In a moving-coil meter this part holds both bearings and the iron core true to two pole pieces. Datum: coil centre, z along the pivot axis.

- Poles: flat front faces at z = 5, each with a 3.7 mm hole at x = ±10.5, y = -3, for a 2.2 mm screw.
- Bearings: M2 × 6 screws on the axis, cups at z = ±9.7, facing inward.
- Core: flat at y = -5, carried on two 3.5 mm spacers by M2 countersunk screws at z = ±2.2.
- The coil and its pointer cross sweep a radius of 7 mm; the hubs reach z = ±9.15.
- A spring's solder leg, 1.2 mm wide, passes each bearing with its inner face 3.2 mm from the axis. The front one swings 15° each way.
- Coil clearance is 0.32 mm, so alignment matters.
- Carries 50 µA to the front bearing; must not disturb the magnetic field.
- 20,000 a year.

The field rules out steel, and the part must conduct and take threads, so it is brass C260, stamped and folded from 1.2 mm strip. That thickness gives three turns of M2 thread for each bearing screw.

A spine at y = -8.5 stands 1.5 mm clear of the sweeping cross. From it two arms fold over the coil's ends, their inner faces at z = ±10.5, beyond the hubs. They are 5 mm wide, which leaves 0.4 mm to the spring leg at the end of its swing.

Two ears fold onto the poles' front faces. Each has a drawn collar, 3.6 mm across and 0.6 mm high, that drops into the pole's hole and locates the frame; the screw only clamps.

Bending can't hold two bearings in line, so a jig grips the collars and drills both holes after folding. The seats for the core screws are sunk in the same jig.

The model, in CadQuery:

```python
"""Frame."""

import cadquery as cq

M2_HOLE = 2.4
STACK = 10
EAR_HOLE = (10.5, -3)
FRAME_T, FRAME_BEND_R, FRAME_W, SPINE_Y, BRIDGE_Z = 1.2, 1, 5, -8.5, 10.5
EAR_IN, EAR_OUT, EAR_R, EAR_COLLAR_H, CROSSBAR = 4, 8, 3, 0.6, (-2, 3)
CORE_SCREW_Z, CORE_HEAD = 2.2, 3.8  # two countersunk screws centre the core and hold it square
M2_CLOSE = 2.2
CORE_SCREWS = [(0, z) for z in (-CORE_SCREW_Z, CORE_SCREW_Z)]


def bent(z, end, width):
    """A strip across x, up the spine from z = 0 and bent at the inner height z to run out to y = end."""
    outer_r = FRAME_BEND_R + FRAME_T
    return (
        cq.Workplane("YZ")
        .moveTo(SPINE_Y - FRAME_T, 0)
        .lineTo(SPINE_Y - FRAME_T, z - FRAME_BEND_R)
        .tangentArcPoint((outer_r, outer_r))
        .lineTo(end, z + FRAME_T)
        .lineTo(end, z)
        .lineTo(SPINE_Y + FRAME_BEND_R, z)
        .tangentArcPoint((-FRAME_BEND_R, -FRAME_BEND_R))
        .lineTo(SPINE_Y, 0)
        .close()
        .extrude(width / 2, both=True)
    )


def ear_outline():
    """An ear of the frame, from its bend outward."""
    x, y = EAR_HOLE
    points = [
        (EAR_OUT, root),
        (EAR_OUT, root + FRAME_T),
        (x + EAR_R, y - EAR_R),
        (x + EAR_R, y + EAR_R),
        (x - EAR_R, y + EAR_R),
        (x - EAR_R, y - EAR_R / 4),
        (EAR_IN, root + FRAME_T),
        (EAR_IN, root),
    ]
    return cq.Sketch().polygon(points + points[:1]).vertices("not <Y").fillet(FRAME_T)


spine, root = SPINE_Y - FRAME_T / 2, SPINE_Y + FRAME_BEND_R

bridge = cq.Workplane("XY", origin=(0, 0, BRIDGE_Z))
bow = (
    bent(BRIDGE_Z, 0, FRAME_W)
    .union(bridge.circle(FRAME_W / 2).extrude(FRAME_T))
    .cut(bridge.circle(1).extrude(FRAME_T))
)
bow = bow.union(bow.mirror("XY"))

knee = bent(STACK / 2, root + FRAME_T / 4, EAR_OUT - EAR_IN).translate(((EAR_IN + EAR_OUT) / 2, 0, 0))
plate = cq.Workplane("XY", origin=(0, 0, STACK / 2)).placeSketch(ear_outline()).extrude(FRAME_T)
# a drawn collar centres the frame on each pole
collar = cq.Workplane("XY", origin=(*EAR_HOLE, STACK / 2 - EAR_COLLAR_H))
ear = (
    knee.union(plate)
    .union(collar.circle((M2_HOLE + FRAME_T) / 2).extrude(EAR_COLLAR_H))
    .cut(collar.circle(M2_HOLE / 2).extrude(EAR_COLLAR_H + FRAME_T))
)

crossbar = cq.Workplane("XY", origin=(0, spine, CROSSBAR[0])).box(
    2 * EAR_OUT, FRAME_T, CROSSBAR[1] - CROSSBAR[0], centered=(True, True, False)
)

frame = bow.union(crossbar).union(ear).union(ear.mirror("YZ"))
frame = (
    frame.copyWorkplane(cq.Workplane("XZ", origin=(0, SPINE_Y - FRAME_T, 0)))
    .pushPoints(CORE_SCREWS)
    .cskHole(M2_CLOSE, CORE_HEAD, 90, depth=FRAME_T)
)

result = frame
```
